- Ties two upright posts of a benchtop filling machine together, so that a sideways knock on one is shared by the other.
- Both posts are 20 mm wide aluminium profile with 6 mm slots, and their front faces are flush. Their centre lines are 103 mm apart.
- Datum is the deck. The tie meets the left post 199 mm up and the right post 84 mm up, on the slot centre lines.
- Worst load: a 50 N sideways knock 240 mm up the right post. With that post's foot taken as a pin, this gives about 215 N along the tie, in either direction.
- A lift passes 17 mm in front of the posts' faces.
- Indoors, 15 to 30 °C. Five a year.

The two points are √(103² + 115²) = 154.4 mm apart, so a straight flat bar with an eye at each end does the job. At five a year I print it in PETG, lying flat, so that the layers run from eye to eye.

The bar is 9 mm wide and 7 mm thick: 215 / 63 = 3.4 MPa. Buckling matters more. With pinned ends it would buckle at π² x 2000 x 257 / 154.4² = 213 N, just short of the load. The eyes are 16 mm across and clamped flat on the posts, which raises this up to fourfold.

The 5.5 mm holes take M5 screws into slot nuts. The 7 mm thickness suits an M5x12, and with a button head the whole stands under 10 mm from the posts, clear of the lift.

CAD program (FreeCAD, mm):

```python
"""Brace, drawn lying flat. Origin: the middle of the left post's eye, on the face that meets the posts; x runs to the right post's eye."""

import math
import FreeCAD as App
import Part
from FreeCAD import Vector

CLEAR = {3: 3.4, 4: 4.5, 5: 5.5}  # clearance holes, ISO 273 medium
BOLTED_T = 7
LINE_X = 6  # the right post's centre line stands so far left of the machine's x = 0
MID_X = -LINE_X
MAG_X = 143
POST_X = 34
POST_XS = (-MAG_X - POST_X, -MAG_X + POST_X, MID_X, MAG_X - POST_X, MAG_X + POST_X)
BRACE_Z, BRACE_W, BRACE_EYE = (199, 84), 9, 16
BRACE_ENDS = list(zip(POST_XS[1:3], BRACE_Z))
BRACE_L = math.dist(*BRACE_ENDS)

r = BRACE_EYE / 2
y = BRACE_W / 2
x = math.sqrt(r**2 - y**2)  # where the bar's sides run into the eyes

left_low, left_high = Vector(x, -y, 0), Vector(x, y, 0)
right_low, right_high = Vector(BRACE_L - x, -y, 0), Vector(BRACE_L - x, y, 0)
outline = Part.Wire([
    Part.LineSegment(left_low, right_low).toShape(),
    Part.Arc(right_low, Vector(BRACE_L + r, 0, 0), right_high).toShape(),
    Part.LineSegment(right_high, left_high).toShape(),
    Part.Arc(left_high, Vector(-r, 0, 0), left_low).toShape(),
])
brace = Part.Face(outline).extrude(Vector(0, 0, BOLTED_T))

for hole_x in (0, BRACE_L):
    brace = brace.cut(Part.makeCylinder(CLEAR[5] / 2, BOLTED_T + 2, Vector(hole_x, 0, -1)))

result = brace
Part.show(result)
```
